A vending machine's glass door turns on two upright pins. This part carries the upper one and goes on last, after the door is set on its lower pin.

Datum: the cabinet's front left corner at the level of its top; x to the right, y to the rear.

- Pin: 7.94 mm steel, fixed upright at x 13, y 13, reaching down into the door.
- The door's top bush comes to 1 mm below the datum level.
- The cabinet's top starts at y 46. It is 1.21 mm sheet with holes at x 40 and x 125, both at y 68, for M5 x 6 screws driven from inside, so a thief finds no screw head.
- Stay inside the cabinet's outline at front and left.
- Load: the 22 kg door pulls the pin sideways with 35 N; allow 100 N for someone leaning on it.
- 1,000 a year.

A flat plate on top of the cabinet reaches everything without a bend. It is 4.76 mm thick, because the M5 screws come from below and need their thread in the plate: 4.76 / 0.8 gives almost six turns, and the 6 mm screws just fill it. That thickness also holds the welded pin upright in its 8 mm hole.

The front part, 87 mm wide, overhangs the cabinet by 44 mm to reach the pin. Behind y 46 the plate widens to x 147 to take in the second screw; ahead of that line the extra width would hold nothing, so it is left away. When someone leans on the open door, 100 N pulls the pin forward, 112 mm from the far screw. With the screws 85 mm apart, the near one takes 100 x 112 / 85 = 132 N, which is little for an M5.

I use stainless steel, laser-cut, tapped and tumbled. It needs no paint, so no thread has to be masked. Corners have a 4 mm radius.

The part in OpenSCAD (millimetres):

```openscad
// Top hinge. Here z counts from the floor, so the brief's datum level is z 1890.

$fn = 96;

PLATE = 4.76;
TOP = 1890;
FRONT = 46;
HINGE = [13, 13];
HINGE_SCREWS = [[40, 68], [125, 68]];  // driven from inside the chamber

CORNER_R = 4;
eps = 0.01;

module outline() {
    // outer corners, then the inner one
    offset(r = CORNER_R) offset(delta = -CORNER_R)
        offset(r = -CORNER_R) offset(delta = CORNER_R)
            polygon([[3, 2], [90, 2], [90, FRONT], [147, FRONT], [147, 90], [3, 90]]);
}

module hole(at, d) {
    translate([at[0], at[1], -eps])
        cylinder(d = d, h = PLATE + 2 * eps);
}

module hinge() {
    translate([0, 0, TOP])
        difference() {
            linear_extrude(PLATE) outline();
            hole(HINGE, 8);
            for (p = HINGE_SCREWS) hole(p, 5);
        }
}

hinge();
```
